A plastic mixer tube, 9 mm in diameter, hangs from a cartridge and ends in a dispensing needle. While the head moves at 400 mm/s the tube must not swing, so something has to hold it about 50 mm above the needle's tip. The tube goes in from the front and comes out again without tools, often with adhesive on it, and must not be squeezed. The holder bolts to a flat face 22 mm behind the tube's centre line, by two M4 screws at one height, 18 mm to the left of that line and 2 mm to the right. A knurled M4 screw, 16 mm long, is available to lock it. One per machine, 40 a year.

A slot open to the front lets the tube in sideways. It is 9.1 mm wide, and its round end stops the tube on the needle line; a flared mouth guides it there.

To lock it, the knurled screw crosses the slot in front of the tube. Its axis lies 6.55 mm ahead of the centre line, which leaves 0.05 mm between screw and tube. The screw tightens on its own head against the side of the block, so it can't press on the plastic however hard it is turned. That side stands 12 mm from the centre line: the thread gets 7.4 mm of wall, and the screw's end reaches almost across the slot.

The block is 38 x 34 x 20 mm, milled from 6061 flat bar and anodised black. Two M4 threads, 8 mm deep, enter from behind and end well short of the slot.

The part in CadQuery (millimetres):

```python
"""Mixer steady. The knurled screw shuts the slot in front of the mixer and seats on its own head, so it can't crush the tube."""

import cadquery as cq

PITCH = {3: 0.5, 4: 0.7, 5: 0.8, 6: 1.0, 8: 1.25, 10: 1.5}
AXIS_Y = 22
TAIL_X = (-26, 10)
MIXER_D = 9
STEADY_H = 20
STEADY_FRONT = 12
STEADY_SIDE = 12
STEADY_SCREW_X = (-18, 2)
STEADY_PLAY = 0.1
KEEPER_Y = -(MIXER_D + STEADY_PLAY + 4) / 2


def tap(body, d, depth, plane, spots):
    """Blind threads, with the tap drill three pitches deeper."""
    return (
        body.copyWorkplane(plane)
        .pushPoints(spots)
        .hole(d, depth)
        .copyWorkplane(plane)
        .pushPoints(spots)
        .hole(round(d - PITCH[d], 1), depth + 3 * PITCH[d])
    )


def slab(x0, x1, y0, y1, z0, z1, r):
    """A plate with rounded corners."""
    return (
        cq.Workplane("XY", origin=(0, 0, z0))
        .moveTo((x0 + x1) / 2, (y0 + y1) / 2)
        .rect(x1 - x0, y1 - y0)
        .extrude(z1 - z0)
        .edges("|Z")
        .fillet(r)
    )


def open_slot(body, d, play, front, lead_in, z0, z1):
    """A slot with a flared mouth in the front, whose round end stops a tube of diameter d on the needle line."""
    flare = d + play + 2 * lead_in
    return (
        body.copyWorkplane(cq.Workplane("XY", origin=(0, 0, z0)))
        .pushPoints([(0, -AXIS_Y - play / 2)])
        .slot2D(2 * AXIS_Y + d + play, d + play, 90)
        .cutBlind(z1 - z0)
        .pushPoints([(0, -front)])
        .polygon(4, flare)
        .cutBlind(z1 - z0)
    )


steady = slab(TAIL_X[0], STEADY_SIDE, -STEADY_FRONT, AXIS_Y, 0, STEADY_H, 2)
steady = open_slot(steady, MIXER_D, STEADY_PLAY, STEADY_FRONT, 1.5, 0, STEADY_H)

back = cq.Workplane("ZX", origin=(0, AXIS_Y, STEADY_H / 2))
steady = tap(steady, 4, 8, back, [(0, x) for x in STEADY_SCREW_X])

side = cq.Workplane("YZ", origin=(STEADY_SIDE, 0, STEADY_H / 2))
steady = steady.copyWorkplane(side).pushPoints([(KEEPER_Y, 0)]).hole(4, STEADY_SIDE)

result = steady
```
